The middle shell of a servo motor joins its two ends and carries its stator. Positions are millimetres behind the front joint face; sideways offsets are from the top flat's middle, positive to the right seen from the front.

- Ends: 102 apart; spigots 74.97 (front) and 73.97 (rear), both 4.8 long and with an O-ring.
- Each end: four M4 screws on an 84 circle, 31.5° anticlockwise of the flats' middles seen from the front, entering 9.3 front and 13 rear.
- Rear cover: four M4 screws on the same circle, 32.5° clockwise of the flats' middles; their tips end level with the rear joint face.
- Steel stator: 75.09 diameter, from 14.5 to 52.65; 8.37 N m at 100 °C. Resin behind it ends at 65.
- A 67.8 brake enters from the rear; its three lugs reach 35.6 from the axis, at the bottom and 60° either side of the top.
- Outside: 80 square; clear 10 mm screw heads on a 90 circle at the corners.
- Top, power cap: M2 screws at 51.5 ± 9.4, offset ±10.3; three 1.6 cores at 63.2, pitch 3.7; M3 earth screw at 55.3, offset 3.
- Top, brake cap: M2 screws at (73.4, −1.2), (83.3, −11.1), (85.7, 11.1), (95.6, 1.2); two wires at 84.5.
- M2 screws enter 3. IP65; 20,000 a year.

The section is the same from end to end apart from its bores, so I extrude it in 6063-T6, which also carries heat well. The ports for the end screws come with the extrusion at 3.3 mm, the M4 tapping size.

The stator bore is 75.00, a 0.09 mm shrink fit. Over an 80 K rise aluminium outgrows steel by about 0.07 mm here, so some grip remains; retaining compound helps with the torque. Behind the stator the bore steps to 74, which gives a shoulder.

The extruded bore is 73 mm with a flat 35 mm from the axis. Under the brake cap this makes the top wall 5 mm thick. Without the flat it would be 3.5 mm, and two of the four 4.2 mm blind holes would break through. The power cap's threads do go through, and the potted stator closes them.

The rear ports are opened to 4.5 mm for the first 4 mm. The screws stretch over more length there and still hold by 9 mm of thread.

The part in CadQuery (millimetres):

```python
"""Housing.

z = 0 is the front joint face and the part runs to z = -102; y is up and x is the sideways offset.
The constants for places along the motor (Z_..., POWER_SLOT_X, EARTH_AT and the caps' x) count from its mounting face,
13 ahead of the front joint face, and are negative toward the rear.
"""

import cadquery as cq
from math import cos, radians, sin, sqrt

FRAME = 80
LAND = 25.6
GROOVE_R, EDGE_R = 7, 1.5
FLANGE_L = 13
HOUSING_L = 102
Z_HOUSING = -FLANGE_L
BOLT_R, BODY_BOLT_ANGLE, COVER_BOLT_ANGLE = 42, 31.5, -32.5  # two pinwheels of four, from each flat's middle
CLEAR = {2: 2.3, 2.5: 2.9, 3: 3.4, 4: 4.5}
PITCH = {2: 0.4, 2.5: 0.45, 3: 0.5, 4: 0.7, 5: 0.8}
REGISTER_L = 5
REAR_BORE = 74
EXTRUDED_BORE, BODY_THREAD = 73, 12
INNER_FLAT = 35  # thickens the top wall for the blind threads of the brake cap
BOARD_ROOM_D, BOARD_ROOM_L = 74, 65.5
TIP_RELIEF_D, TIP_RELIEF = 4.2, 1  # for the tips of the cover screws
STRETCH_BORE = 4  # ahead of the rear threads: with 3 more in the rear shield, its screws stretch over 7, and so keep their preload
POWER_SLOT_X, POWER_SLOT = -75.3, (12, 4.5)
EARTH_AT = (-68.3, 3)
Z_BRAKE_WIRES, BRAKE_WIRE_HOLE = -97.5, 5
POWER_CAP = (-64.5, 0, (9.4, 10.3))  # x, turn, screws
BRAKE_CAP = (-97.5, 45, (7, 8.7))
CAP_THREAD, CAP_HOLE = 3.6, 4.2  # an M2 x 6 enters 3; blind, since the screws stand outside the gaskets
SHEET = 0.35
SHEETS = 109
STACK = SHEET * SHEETS
Z_STACK = -27.5  # its front face
STATOR_D = 75


def polar(r, angle):
    return r * cos(radians(angle)), r * sin(radians(angle))


def circle_of(r, count, first):
    return [polar(r, first + k * 360 / count) for k in range(count)]


BODY_BOLTS, COVER_BOLTS = circle_of(BOLT_R, 4, BODY_BOLT_ANGLE), circle_of(BOLT_R, 4, COVER_BOLT_ANGLE)


def turned(points):
    """Round body about z, from its half section through (diameter, z) points."""
    return cq.Workplane("XZ").polyline([(d / 2, z) for d, z in points]).close().revolve(360, (0, 0), (0, 1))


def drilled(points, diameter, depth, z=0):
    """Round holes along z from the height z; a negative depth runs to the rear."""
    return cq.Workplane("XY", origin=(0, 0, z)).pushPoints(points).circle(diameter / 2).extrude(depth)


def on_flat(edge):
    """Whether an edge along z lies on one of the frame's outer flats."""
    c = edge.Center()
    return max(abs(c.x), abs(c.y)) > FRAME / 2 - 0.01


def frame(length):
    """The square with its four corner grooves."""
    body = cq.Workplane("XY").rect(FRAME, 2 * LAND).extrude(length)
    body = body.union(cq.Workplane("XY").rect(2 * LAND, FRAME).extrude(length))
    body = body.edges("|Z").filter(lambda e: not on_flat(e)).fillet(GROOVE_R)
    return body.edges("|Z").filter(on_flat).fillet(EDGE_R)


def cap_screws(cap):
    """Where a cap's four screws stand on the frame's top, as the product's (x, y)."""
    x, turn, screws = cap
    c, s = polar(1, turn)
    return [(x + c * u - s * v, s * u + c * v) for u in (screws[0], -screws[0]) for v in (screws[1], -screws[1])]


STATOR_STOP = Z_STACK - STACK - Z_HOUSING  # the housing's shoulder behind the stator

end = -HOUSING_L

# The extrusion: a screw port in each of its eight lobes, at the tap's core size
bore_r = EXTRUDED_BORE / 2
half_flat = sqrt(bore_r**2 - INNER_FLAT**2)
bore = (
    cq.Workplane("XY")
    .moveTo(-half_flat, INNER_FLAT)
    .threePointArc((0, -bore_r), (half_flat, INNER_FLAT))
    .close()
    .extrude(end)
)
part = frame(end).cut(bore).cut(drilled(BODY_BOLTS + COVER_BOLTS, 4 - PITCH[4], end))

part = part.cut(turned([(0, 0), (STATOR_D + 0.8, 0), (STATOR_D, -0.8), (STATOR_D, STATOR_STOP), (BOARD_ROOM_D, STATOR_STOP), (BOARD_ROOM_D, -BOARD_ROOM_L), (0, -BOARD_ROOM_L)]))
part = part.cut(turned([(0, end), (REAR_BORE + 0.8, end), (REAR_BORE, end + 0.8), (REAR_BORE, end + REGISTER_L), (0, end + REGISTER_L)]))

part = (
    part.cut(drilled(BODY_BOLTS, 4, -BODY_THREAD))
    .cut(drilled(BODY_BOLTS, CLEAR[4], STRETCH_BORE, end))
    .cut(drilled(BODY_BOLTS, 4, STRETCH_BORE + BODY_THREAD, end))
    .cut(drilled(COVER_BOLTS, TIP_RELIEF_D, TIP_RELIEF, end))
)

# The top flat; x and y run as the product's do
top = cq.Plane(origin=(0, FRAME / 2, -Z_HOUSING), xDir=(0, 0, 1), normal=(0, 1, 0))

# Blind M2 holes with a flat floor
part = part.cut(cq.Workplane(top).pushPoints(cap_screws(BRAKE_CAP)).circle(1).extrude(-CAP_THREAD))
part = part.cut(cq.Workplane(top).pushPoints(cap_screws(BRAKE_CAP)).circle((2 - PITCH[2]) / 2).extrude(-CAP_HOLE))

# The power cap's threads go through the wall, and the potted stator closes them from within
openings = (
    cq.Workplane(top)
    .pushPoints(cap_screws(POWER_CAP))
    .circle(1)
    .pushPoints([EARTH_AT])
    .circle(1.5)
    .pushPoints([(POWER_SLOT_X, 0)])
    .slot2D(*POWER_SLOT, 90)
    .pushPoints([(Z_BRAKE_WIRES, 0)])
    .circle(BRAKE_WIRE_HOLE / 2)
    .extrude(-10)
)

result = part.cut(openings)
```
